- The hand grip on top of an instrument's lid; swinging it clamps and frees the lid. It is the most visible and most touched part.
- Datum: x from the middle, y forward from the handle's pivot axis, z from the lid cover's flat top; mm. The axis lies at z −17.
- Two steel arms, 3 thick, carry it. Their inner faces are at x ±112, their top edges at z 8.8 from y 6 to 118. Each has two holes for M4 screws, at y 45 and 105, z 4.5, put in from outside.
- Shut, it must come to rest on the lid cover. The cover's front slopes away beyond about y 126, and fingers reach under there.
- Normal pull 10 N at the front edge; a careless one 60 N.
- Wiped with 70% ethanol. 3,000 a year.

I want a thin, stiff plate that feels solid, with ribs and threads underneath. Die casting in A380 gives all but the threads in one shot, and the piece is then painted silver.

The plate is 248 × 136 mm and 3 mm thick, with its top edge rounded to 1.5 mm. Its front edge, at y 156, stands out over the cover's slope for the fingers. At the sides it overhangs the arms by 9 mm and hides their screws from above.

The fingers pull up on the front rib's lower edge, which is only 2.6 mm wide, and on the plate's lower edge. Sharp corners would press into them there, so both edges are rounded to 1 mm. Between its two roundings the plate's side keeps a flat of 0.5 mm, where the die can part.

A 60 N pull at the middle, between arms 224 mm apart, gives 3,360 N·mm. A 40 mm strip of the bare plate would carry that at 56 MPa, and three cross ribs add to it. Only the middle rib reaches down to the cover. The other two end 1 and 4 mm higher, so the handle always lands on the same line.

Two lengthwise ribs meet the arms. They are cast 0.5 mm too wide and milled flat at x ±112, then drilled and tapped M4. Casting draft would otherwise set the arms askew.

CAD program (CadQuery, mm):

```python
"""Handle. x and y are the brief's; z is 260 at the lid cover's flat top."""

import cadquery as cq

WALL = 3
LID_TOP = 260
HANDLE_HALF = 124
HANDLE_TOP = 272
HANDLE_Y = (20, 156)
ARM_X = 112
ARM_SCREWS = [(45, 264.5), (105, 264.5)]

RIB_Y, RIB_Z = (34, 118), LID_TOP + 0.5

UNDERSIDE = HANDLE_TOP - WALL
under = cq.Plane(origin=(0, 0, UNDERSIDE), xDir=(-1, 0, 0), normal=(0, 0, -1))

part = (
    cq.Workplane("XY", origin=(0, sum(HANDLE_Y) / 2, UNDERSIDE))
    .box(2 * HANDLE_HALF, HANDLE_Y[1] - HANDLE_Y[0], WALL, centered=(True, True, False))
    .edges("|Z")
    .fillet(5)
    .faces(">Z")
    .edges()
    .fillet(1.5)
)

for y, half, low in (
    (HANDLE_Y[0] + 4, 107.5, LID_TOP + 1),
    (100, 100, LID_TOP),  # the middle rib lands on the cover
    (HANDLE_Y[1] - 4, 107.5, LID_TOP + 4),
):
    # corners wide enough, after the draft, for the front rib's rounding
    outline = cq.Sketch().rect(2 * half, 3).vertices().fillet(1.4).reset()
    rib = cq.Workplane(under).center(0, y).placeSketch(outline).extrude(UNDERSIDE - low, taper=2.5)
    part = part.union(rib)

# for the arms
arm_ribs = (
    cq.Workplane(under)
    .pushPoints([(side * (ARM_X - 2.25), sum(RIB_Y) / 2) for side in (1, -1)])
    .rect(5.5, RIB_Y[1] - RIB_Y[0])
    .extrude(UNDERSIDE - RIB_Z, taper=2)
)
part = part.union(arm_ribs)

# roots of the ribs
part = part.edges(
    cq.selectors.BoxSelector(
        (-HANDLE_HALF + 4, HANDLE_Y[0] + 1, UNDERSIDE - 0.1),
        (HANDLE_HALF - 4, HANDLE_Y[1] - 1, UNDERSIDE + 0.1),
    )
).fillet(0.8)

for s in (1, -1):
    arm_space = cq.Workplane(
        "XY", origin=(s * (ARM_X + HANDLE_HALF) / 2, sum(RIB_Y) / 2, RIB_Z)
    ).box(
        HANDLE_HALF - ARM_X,
        RIB_Y[1] - RIB_Y[0] + 2,
        UNDERSIDE - RIB_Z,
        centered=(True, True, False),
    )
    screws = (
        cq.Workplane("YZ", origin=(s * ARM_X, 0, 0))
        .pushPoints(ARM_SCREWS)
        .circle(4 / 2)
        .extrude(-s * 6)
    )
    part = part.cut(arm_space).cut(screws)

# rounded for the fingers: the plate's lower edge, then the front rib's
part = part.faces("<X or >X or <Y or >Y").edges("<Z").fillet(1)
part = part.edges(
    cq.selectors.BoxSelector(
        (-HANDLE_HALF, HANDLE_Y[1] - 8, LID_TOP + 3.9),
        (HANDLE_HALF, HANDLE_Y[1], LID_TOP + 4.1),
    )
).fillet(1)

result = part
```
